- The right-hand post, as seen from the truck's front, that carries an electronics head over a truck, with cables inside.
- Datum: the lower front outer corner; x inward, y backward, z up.
- Foot plate at z = 0, covering x = 0 to 75. Top plate at z = 729, covering x = 0 to 195, y = 48 to 190.
- A flat plate closes the back, from y = 202 at the foot to 190 at the top. A removable liner closes the inner side.
- A lid swings past, so the post stays within x = 88 up to z = 345.
- Outer face: emergency stop for a 22.3 hole at y = 108, z = 557; lamp at y = 115, z = 312, with two M3 screws 84 apart and a lead hole of 8.
- Front face: cable grommet for a hole of 20 at x = 35, z = 562.
- The stop may be struck with 250 N. 120 a year.

Back and inner side are closed by other pieces, so this one needs just two walls: front and outside. One sheet of 3 mm S235, cut by laser with all its holes and bent once, gives both. The bend's outer radius is 7.

The side wall runs between the two end plates, 202 deep at the foot and 142 at the top, so the front leans back. The front wall is 62 wide at the foot, which lets the lid pass. It widens to 92 and then flares to 195 under the top plate, where it acts as a gusset for the head.

A blow of 250 N at the stop makes 139 N·m at the foot. With the back plate welded on, the section there has about 6500 mm³, so it sees 21 MPa. The M3 threads are tapped straight into the sheet, enough for a lamp.

The model, in CadQuery:

```python
"""Right post, in the truck's coordinates: the brief's datum lies at (400, 277, 938), and the brief's x runs toward -x here."""

import math
import cadquery as cq

HALF = 400
SIDE_TOP = 890
CAP_H = 40
FOOT_T = 8
DECK = SIDE_TOP + CAP_H
SHEET_T, SHEET_R = 3, 4
HEAD_Y = 325
HEAD_Z = (1675, 2046)
POST_Z = (DECK + FOOT_T, HEAD_Z[0] - FOOT_T)
POST_FOOT_Y, POST_TOP_Y = (277, 479), (HEAD_Y, 467)
POST_EDGE = [(338, POST_Z[0]), (308, 1587), (205, 1645), (205, POST_Z[1])]
POST_LEAN = math.atan2(POST_TOP_Y[0] - POST_FOOT_Y[0], POST_Z[1] - POST_Z[0])
STOP_BUTTON, BUTTON_HOLE = (385, 1495), 22.3  # IEC 60947-5-1
SIDE_LAMP, SIDE_LAMP_SCREWS = (392, 1250), (-42, 42)
MAST_GROMMET = (-365, 1500)


def post_room(wall):
    """The taper of a post, seen from the side, less its front wall."""
    front = wall / math.cos(POST_LEAN)
    return [
        (POST_FOOT_Y[0] + front, POST_Z[0]),
        (POST_FOOT_Y[1], POST_Z[0]),
        (POST_TOP_Y[1], POST_Z[1]),
        (POST_TOP_Y[0] + front, POST_Z[1]),
    ]


def on_post(x, z):
    """A place on a post's front face; z points out of it."""
    y = POST_FOOT_Y[0] + (z - POST_Z[0]) * math.tan(POST_LEAN)
    return cq.Plane(
        origin=(x, y, z),
        xDir=(1, 0, 0),
        normal=(0, -math.cos(POST_LEAN), math.sin(POST_LEAN)),
    )


def post_body(wall):
    return (
        cq.Workplane("YZ", origin=(150, 0, 0))
        .polyline(post_room(wall))
        .close()
        .extrude(HALF - wall - 150)
        .faces(">X")
        .edges("<Y")
        .fillet(SHEET_R + SHEET_T - wall)
    )


def make_right_post():
    side_cut = (
        cq.Workplane("XZ", origin=(0, 200, 0))
        .polyline([*POST_EDGE, (HALF + 5, POST_Z[1]), (HALF + 5, POST_Z[0])])
        .close()
        .extrude(-400)
    )
    return (
        post_body(0)
        .cut(post_body(SHEET_T))
        .intersect(side_cut)
        .copyWorkplane(cq.Workplane("YZ", origin=(HALF, 0, 0)))
        .pushPoints([STOP_BUTTON])
        .circle(BUTTON_HOLE / 2)
        .cutBlind(-SHEET_T)
        .pushPoints([SIDE_LAMP])
        .circle(8 / 2)
        .cutBlind(-SHEET_T)
        .pushPoints([(SIDE_LAMP[0] + y, SIDE_LAMP[1]) for y in SIDE_LAMP_SCREWS])
        .circle(3 / 2)
        .cutBlind(-SHEET_T)
        .copyWorkplane(cq.Workplane(on_post(-MAST_GROMMET[0], MAST_GROMMET[1])))
        .circle(20 / 2)
        .cutBlind(-2 * SHEET_T)
    )


result = make_right_post()
```
